Two 25 mm tubes, one to each side, carry a pair of drone rotors and meet in the fuselage on one common line. This part holds their inner ends, which stop 26 mm from the middle. It stands on two sheet-metal flanges 17.5 mm below the tubes' axis, with M3 nuts 88 mm to each side of the middle and 19 mm before and behind the axis. Cap halves 8 mm wide close over the tubes at 36 and 72 mm, each with two M4 screws 16 mm from the axis. An M3 screw at 54 mm, 4 mm below the axis, keeps each tube from turning. Motor cables leave the tubes' ends in the middle. Each rotor lifts with up to 120 N at 512 mm, often both at once. Production is 100 a year.

With both rotors at full thrust, the sheet flanges take the lift and this part takes the bending: 120 N x (512 - 88) mm = 51 N m across its middle. Two rails, each 5 mm wide and 17 mm high, have a section modulus of 482 mm³ and see 106 MPa. In 7075-T6 that leaves a margin of more than four.

Between the rails only four 8 mm seats remain, one under each cap. The windows between them save weight and give the cables room. Beyond the outer seats the part drops to 3 mm feet for the flange screws.

It is milled from solid, 188 x 50 mm. A ball mill cuts all four seats in the same passes, so both tubes lie in one line. The caps' M4 threads are 11 mm deep. The two M3 screws against turning enter through one rail, so both are reached from the same side.

The part in build123d (millimetres):

```python
"""Boom cradle."""

from functools import cache
from build123d import *

UP = (Align.CENTER, Align.CENTER, Align.MIN)
DOWN = (Align.CENTER, Align.CENTER, Align.MAX)
CLEAR = {2: 2.4, 3: 3.4, 4: 4.5, 5: 5.5}  # clearance holes, ISO 273 medium
PITCH = {2: 0.4, 3: 0.5, 4: 0.7, 5: 0.8}
BOOM_D = 25
CLAMP_T = 8
CLAMP_GAP = 1
CLAMP_BOLT = 16
KEEL_FLANGE = 94
CRADLE_DROP, CRADLE_W, CRADLE_RAIL, CRADLE_FOOT_T, CRADLE_CORNER, CRADLE_SCREW_Y, CRADLE_TAP = 17.5, 50, 5, 3, 6.5, 19, 11
ROOT_CLAMPS, ROOT_KEY_X, ROOT_KEY_Z = (36, 72), 54, -4
FLANGE_SCREW_X = 88


def grid_of(across, along, x=0, y=0):
    """The corners of a rectangle."""
    return [(x + i * across / 2, y + j * along / 2) for i in (-1, 1) for j in (-1, 1)]


def cradle_screws(y):
    return grid_of(2 * FLANGE_SCREW_X, 2 * CRADLE_SCREW_Y, y=y)


ROOT_BOLTS = [(s * x, k * CLAMP_BOLT) for s in (1, -1) for x in ROOT_CLAMPS for k in (-1, 1)]
CRADLE_END = ROOT_CLAMPS[1] + CLAMP_T / 2
CRADLE_WINDOWS = [(0, 2 * ROOT_CLAMPS[0] - CLAMP_T), *[(s * sum(ROOT_CLAMPS) / 2, ROOT_CLAMPS[1] - ROOT_CLAMPS[0] - CLAMP_T) for s in (-1, 1)]]  # x, length
ROOT_KEYS = [Pos(s * ROOT_KEY_X, -CRADLE_W / 2, ROOT_KEY_Z) * Rot(90, 0, 0) for s in (-1, 1)]


@cache
def make_cradle():
    """Seats two booms, whose axis is x; its rails carry their bending across the fuselage."""
    with BuildPart() as cradle:
        with BuildSketch(Plane.XY.offset(-CRADLE_DROP)):
            RectangleRounded(2 * KEEL_FLANGE, CRADLE_W, 3)
            for x, length in CRADLE_WINDOWS:
                with Locations((x, 0)):
                    RectangleRounded(length, CRADLE_W - 2 * CRADLE_RAIL, CRADLE_CORNER, mode=Mode.SUBTRACT)
            with Locations(*cradle_screws(0)):
                Circle(CLEAR[3] / 2, mode=Mode.SUBTRACT)
            with Locations(*ROOT_BOLTS):
                Circle((4 - PITCH[4]) / 2, mode=Mode.SUBTRACT)
        extrude(amount=CRADLE_DROP - CLAMP_GAP / 2)
        with Locations(*[(x, y, -CLAMP_GAP / 2) for x, y in ROOT_BOLTS]):
            Cylinder(2, CRADLE_TAP, align=DOWN, mode=Mode.SUBTRACT)
        with Locations(*[(s * KEEL_FLANGE, 0, CRADLE_FOOT_T - CRADLE_DROP) for s in (-1, 1)]):
            Box(2 * (KEEL_FLANGE - CRADLE_END), CRADLE_W, CRADLE_DROP, align=UP, mode=Mode.SUBTRACT)
        Cylinder(BOOM_D / 2, 2 * KEEL_FLANGE, rotation=(0, 90, 0), mode=Mode.SUBTRACT)
        with Locations(*ROOT_KEYS):
            Cylinder(1.5, CRADLE_RAIL, align=DOWN, mode=Mode.SUBTRACT)
    return cradle.part


result = make_cradle()
```
